- Closes the back of a small servo motor, over a resolver room 45 mm across.
- Sits on four corner pads and presses a foam gasket from 1.5 to 1 mm between them.
- Four M3 button-head screws hold it, on the diagonals of a 63 mm circle about the motor's axis.
- The frame that it finishes is 55 mm square, with its corners on a 73 mm circle and blended R2. The cover may not stand beyond it.
- With its 1.65 mm screw heads it may add 5 mm to the length.
- Sees water jets and wiping; it is removed only to reach the resolver.
- Quantity: 1,500 a year.

Nothing here calls for a third dimension: the pads set the height and the gasket does the sealing. A flat 5052-H32 blank, cut by laser, needs no tool, and the alloy stands washing well. A moulded or cast lid would need a tool for the same job.

The sheet is 1.5 mm thick. Its screws are 44.5 mm apart along each side, and between them it has only soft foam to hold down. With the screw heads the cover adds 3.15 mm to the motor.

The outline repeats the frame's shape and R2 blends, but 0.3 mm further in all round: a 54.4 mm square with its corners on a 72.4 mm circle. The holes are 3.4 mm, which gives M3 screws 0.2 mm all round to find their threads. The same play lets the cover sit off centre, so at the frame's full size an edge could stand 0.2 mm beyond the frame and catch a cloth. The 0.3 mm takes up the play and leaves 0.1 mm for the laser.

The foam gasket is 54.6 mm across from side to side and would stand out 0.1 mm from under each edge, so its designer is asked to bring it in to 54 mm. Beside the 45 mm room that leaves 4.5 mm of foam. Where a pocket for one of the resolver's clamps widens the room, only 1.6 mm of the foam lies on metal, or 1.4 mm with the cover off centre, and a test with water jets must show that this seals. The model below doesn't include the gasket.

CAD program (FreeCAD, mm):

```python
"""Rear cover."""

from math import cos, radians, sin

import FreeCAD as App
import Part
from FreeCAD import Vector

SIZE = 55
CORNER_D, BLEND_R = 73, 2
COVER_T = 1.5
COVER_INSET = 0.3  # inside the frame's outline: 0.2 for the screws' play and 0.1 for the laser
MOUNT_PCD = 63
CLEAR_M3 = 3.4


def polar(r, angle):
    return r * cos(radians(angle)), r * sin(radians(angle))


def circle_of(pcd, count, start=0):
    return [polar(pcd / 2, start + 360 / count * k) for k in range(count)]


MOUNT_HOLES = circle_of(MOUNT_PCD, 4, 45)


def outline(thickness, inset=0, corner_d=CORNER_D, blend=BLEND_R):
    """The frame's square with its corners turned off and blended."""
    side = SIZE - 2 * inset
    square = Part.makeBox(side, side, thickness, Vector(-side / 2, -side / 2, 0))
    square = square.common(Part.makeCylinder(corner_d / 2 - inset, thickness))
    if blend:
        upright = [e for e in square.Edges if e.BoundBox.ZLength > thickness / 2]
        square = square.makeFillet(blend, upright)
    return square


cover = outline(COVER_T, COVER_INSET)
holes = [Part.makeCylinder(CLEAR_M3 / 2, COVER_T + 2, Vector(x, y, -1)) for x, y in MOUNT_HOLES]
cover = cover.cut(holes)

result = cover
Part.show(result)
```
